Design the chassis inside a round indicator head. Origin at the head's centre: x right, y up, z to the front.

- A stem enters from below: 6.97 mm spigot, 12 mm long, shoulder at y -30. A bush enters from above: 6.97 x 11 mm, flange at y 32.5. Both must stand in line on the y axis.
- Circuit board: back at z 7, held within 0.1 mm. Screws at x ±17, 2.1 mm locating holes at x ±24.5.
- Front housing (rim z 6.5) and back plate (z -7.4), each over a 1 mm gasket of radius 26.9 to 30. Screws at radius 24.5: front 35, 135, 225, 315 degrees, 2.2 x 16 mm tapping screws put in from behind, heads at z -3; back 60, 150, 240, 330.
- Slotted guide: face at z -3.2, screws at radius 24.5, ±10 degrees.
- Spring hook at (-9, -20), 1.25 N.
- Lever bracket: 1.2 mm base with a 5 mm slot, 32.4 mm out at 38 degrees, loaded with 104 N. The slot ends 0.5 mm anticlockwise of the 38 degree line; two M2 screws sit 2.8 mm anticlockwise of it, at z ±3.5.

Below the centre, the surrounding frame leaves a 31 mm radius. Yearly need: 10,000.

Many seats must hold their places in one small ring, so this is a zinc die casting. The wall is 3.4 mm at the parting and thins with 2 degrees of draft.

The bearing seats are drilled through 13 mm wide pads and reamed in line to 7 mm, which leaves 0.03 mm for retaining compound.

The board's height matters most. Its four seats are cast with 0.3 mm of stock and milled in one plane. Two of them stand on arms that reach in to x ±17, and two cast dowels locate the board.

Studs 0.8 mm high at the case and back screws limit the squeeze of the 1 mm gaskets.

The bracket's seat is milled flat round a dovetail with a 2.4 mm neck and 45 degree flanks. The dovetail's end is a shoulder, so the lever's push is taken by solid metal, and two M2 threads beside it hold the bracket down. The spring hooks into a cast eye with a 1.4 mm hole.

The part in FreeCAD (millimetres):

```python
"""Body."""

import FreeCAD as App
import Part
from FreeCAD import Vector
from math import cos, radians, sin, sqrt, tan

cast_draft = 2
seat_d = 7
body_r, body_in, body_back, body_front = 30.5, 27.1, -6.6, 5.7  # behind the housing
pad_top, pad_under, pad_w, pad_h, pad_in = 32.5, -30, 13, 5.3, (-18, 22)
gasket_gap = 0.8
screw_r, case_angles, back_angles, guide_angles = 24.5, (35, 135, 225, 315), (60, 150, 240, 330), (-10, 10)
case_seat = -3
case_hole = 2.4
boss_end = 1.5
back_z = body_back - gasket_gap
spring_x, eye_y, eye_r, eye_hole = -9, -20, 1.5, 1.4
guide_h = 3.2
board_z = 7
board_t = 1.6
arm_r, arm_back, dowel_d, seat_stock = 17, -1, 2, 0.3
board_screws, board_dowels, board_rests = [(-arm_r, 0), (arm_r, 0)], [(-screw_r, 0), (screw_r, 0)], [(0, -screw_r), (0, screw_r)]
board_top = board_z + board_t
bracket_angle = 38
bracket_seat = 32.4
bracket_x = (-5.1, 3.4)
dovetail_x, dovetail_neck, dovetail_h, lock_x, lock_y = (-0.5, 3.2), 1.2, 2.3, -2.8, (-3.5, 3.5)
lean = tan(radians(cast_draft))

# corners of a rectangle, counted anticlockwise from the lowest x and y
left, lower, upper = (0, 3), (0, 1), (2, 3)
origin, z_axis = Vector(0, 0, 0), Vector(0, 0, 1)


def polar(r, angle):
    return (r * cos(radians(angle)), r * sin(radians(angle)))


def rounded(x, y, r=0, corners=(), inset=0):
    """A rectangle over the ranges x and y, drawn in by inset, with the selected corners rounded."""
    x0, x1, y0, y1 = x[0] + inset, x[1] - inset, y[0] + inset, y[1] - inset
    points = [Vector(x0, y0, 0), Vector(x1, y0, 0), Vector(x1, y1, 0), Vector(x0, y1, 0)]
    bends = []
    for i, point in enumerate(points):
        size = r - inset if i in corners else 0
        back = (points[i - 1] - point).normalize() * size
        ahead = (points[(i + 1) % 4] - point).normalize() * size
        bends.append((point + back, point + (back + ahead) * (1 - sqrt(0.5)), point + ahead))
    edges = []
    for i, (start, middle, end) in enumerate(bends):
        edges.append(Part.LineSegment(bends[i - 1][2], start).toShape())
        if i in corners:
            edges.append(Part.Arc(start, middle, end).toShape())
    return Part.Wire(edges)


def parted(x, y, z0, z1, r=0, corners=()):
    """A cast feature that narrows both ways from the parting, down to z0 and up to z1."""
    sections = [rounded(x, y, r, corners, abs(z) * lean).translated(Vector(0, 0, z)) for z in (z0, 0, z1)]
    return Part.makeLoft(sections, True, True)


def wall_lug(angle, r, inner, outer, z0, z1):
    """A round-ended lug that stands in from a round wall."""
    lug = parted((inner - r, outer), (-r, r), z0, z1, r - 0.01, left)
    return lug.rotated(origin, z_axis, angle)


def drilled(points, d):
    """Drills of diameter d along z, longer than the body is deep."""
    return Part.makeCompound([Part.makeCylinder(d / 2, 40, Vector(x, y, -20)) for x, y in points])


# the cones' seams are turned to where the flat under the body and the lugs take them away
back_lean, front_lean = abs(body_back) * lean, body_front * lean
body = Part.makeCone(body_r - back_lean, body_r, -body_back, Vector(0, 0, body_back))
body = body.fuse(Part.makeCone(body_r, body_r - front_lean, body_front)).rotated(origin, z_axis, -90)
back_bore = Part.makeCone(body_in + back_lean, body_in, -body_back, Vector(0, 0, body_back))
front_bore = Part.makeCone(body_in, body_in + front_lean, body_front)
body = body.cut(back_bore.rotated(origin, z_axis, back_angles[0]))
body = body.cut(front_bore.rotated(origin, z_axis, case_angles[0]))

# pads for the bush and the stem
pad_x = (-pad_w / 2, pad_w / 2)
body = body.fuse(parted(pad_x, (pad_in[1], pad_top + 1), -pad_h, pad_h, 1.5, lower))
body = body.fuse(parted(pad_x, (-body_in - 1.5, pad_in[0]), -pad_h, pad_h, 1.5, upper))
body = body.cut(Part.makeBox(80, 10, 40, Vector(-40, pad_top, -20)))
body = body.cut(Part.makeBox(80, 10, 40, Vector(-40, pad_under - 10, -20)))

for angles, z0, z1 in ((case_angles, case_seat, body_front), (back_angles, body_back, boss_end), (guide_angles, -guide_h, boss_end)):
    for angle in angles:
        body = body.fuse(wall_lug(angle, 2.5, screw_r, body_in + 1, z0, z1))

for angles, z in ((case_angles, body_front), (back_angles, back_z)):  # stops that limit the gaskets' squeeze
    for angle in angles:
        body = body.fuse(Part.makeCylinder(2.1, gasket_gap, Vector(*polar(screw_r, angle), z)))

for angle in (0, 180):  # arms that carry the board's screw seats and dowels
    body = body.fuse(wall_lug(angle, 2.5, arm_r, body_in + 1, arm_back, body_front))

for x, y in board_screws + board_rests:  # the board's seats, milled in one plane
    body = body.fuse(Part.makeCone(2.2, 2.1, board_z - pad_h, Vector(x, y, pad_h)))
for x, y in board_dowels:
    dowel = Part.makeCone((dowel_d + 0.1) / 2, (dowel_d - 0.1) / 2, board_top - body_front, Vector(x, y, body_front))
    body = body.fuse(dowel)

# spring eye
eye = rounded((spring_x - eye_r, spring_x + eye_r), (eye_y - 8, eye_y + eye_r), eye_r - 0.01, upper)
eye = Part.Face(eye.translated(Vector(0, 0, -0.7))).extrude(Vector(0, 0, 1.4))
eye = eye.cut(drilled([(spring_x, eye_y)], eye_hole))
body = body.fuse(eye)

# blocks for the seat and the dovetail of the lever bracket, drawn on +y and turned into place
bracket = parted(bracket_x, (body_in + 1, bracket_seat + 2 * seat_stock), -body_front, body_front)
dovetail_z = dovetail_neck + dovetail_h - 0.3
bracket = bracket.fuse(
    parted((dovetail_x[0] - seat_stock, dovetail_x[1]), (body_in + 1, bracket_seat + dovetail_h), -dovetail_z, dovetail_z)
)

# the seat is milled flat all round the dovetail
profile = [(0, -dovetail_neck), (4, -dovetail_neck - 4), (4, dovetail_neck + 4), (0, dovetail_neck), (0, -dovetail_neck)]
dovetail = Part.makePolygon([Vector(dovetail_x[0], bracket_seat + y, z) for y, z in profile])
dovetail = Part.Face(dovetail).extrude(Vector(8, 0, 0))
milled = Part.makeBox(14, dovetail_h + 1, 14, Vector(-7, bracket_seat, -7)).cut(dovetail)
bracket = bracket.cut(milled)
body = body.fuse(bracket.rotated(origin, z_axis, bracket_angle - 90))

body = body.cut(Part.makeCylinder(seat_d / 2, 3 * body_r, Vector(0, -1.5 * body_r, 0), Vector(0, 1, 0)))
body = body.cut(drilled([polar(screw_r, a) for a in case_angles], case_hole))
body = body.cut(drilled([polar(screw_r, a) for a in back_angles + guide_angles] + board_screws, 2))

locks = Part.makeCompound(
    [Part.makeCylinder(1, 13, Vector(lock_x, bracket_seat - 6.5, z), Vector(0, 1, 0)) for z in lock_y]
)
body = body.cut(locks.rotated(origin, z_axis, bracket_angle - 90))

result = body.removeSplitter()
Part.show(result)
```
